We need the block that carries the two charging contacts at the rear of a battery robot. It keeps them apart and holds them out where a dock's sprung pins can touch them.

Datum: the centre of the block's seat on the outside of a vertical steel wall, 4 mm thick. The wall has four 5.5 mm holes at ±50 across and ±43 up, and two 12 mm cable holes at ±28 across. The contacts are plates 30 wide, 76 high and 3 thick, centred at ±28, with their backs 60 mm out from the wall. Each has two countersunk M3 holes at ±26 up, and a 5 mm lead leaves the middle of its back.

Each pin presses with 30 N. The supply is 48 V, 8 A. Sensors on both sides limit the width to 160 mm; keep within 90 mm above and below the centre. Indoors, dusty. 50 a year.

The block is an insulator first, so it is acetal, which also takes threads. At 50 a year it is milled from solid in two set-ups.

It measures 120 x 106 x 60 mm with 10 mm corner radii. That leaves 17 mm of plastic beside the contacts and 15 above and below, so a pin that misses lands on plastic. Between the two contacts lie 26 mm of bare acetal, ample at 48 V even with dust on it.

Four M5 threads in the back, 20 deep, take screws from inside the wall, so the outside has no fixings but the contacts' own. Two 12 mm holes run straight through behind the contacts and continue the wall's cable holes; the 5 mm leads pass with room to spare. The contacts' M3 threads are 14 deep. A 12 mm screw through a 3 mm plate uses 9 of that, three diameters, which suits a thread in plastic.

The part in FreeCAD (millimetres):

```python
"""Charging block."""

import FreeCAD as App
import Part
from FreeCAD import Vector

DOCK_W = 120
DOCK_H = 106
DOCK_D = 60
CONTACT_Y = 28
CONTACT_PITCH = 52
UP = Vector(0, 0, 1)
DOWN = Vector(0, 0, -1)


def square_of(dx, dy, z=0):
    return [Vector(i * dx / 2, j * dy / 2, z) for i in (-1, 1) for j in (-1, 1)]


def holes(places, d, depth, direction):
    return [Part.makeCylinder(d / 2, depth, p, direction) for p in places]


DOCK_SCREWS = square_of(DOCK_W - 20, DOCK_H - 20)
DOCK_LEADS = [Vector(side * CONTACT_Y, 0, 0) for side in (-1, 1)]
CONTACT_SCREWS = square_of(2 * CONTACT_Y, CONTACT_PITCH, DOCK_D)

dock = Part.makeBox(DOCK_W, DOCK_H, DOCK_D, Vector(-DOCK_W / 2, -DOCK_H / 2, 0))
dock = dock.makeFillet(10, [e for e in dock.Edges if e.BoundBox.ZLength > DOCK_D / 2])
dock = dock.cut(
    holes(DOCK_SCREWS, 5, 20, UP)
    + holes(DOCK_LEADS, 12, DOCK_D, UP)
    + holes(CONTACT_SCREWS, 3, 14, DOWN)
)

result = dock
Part.show(result)
```
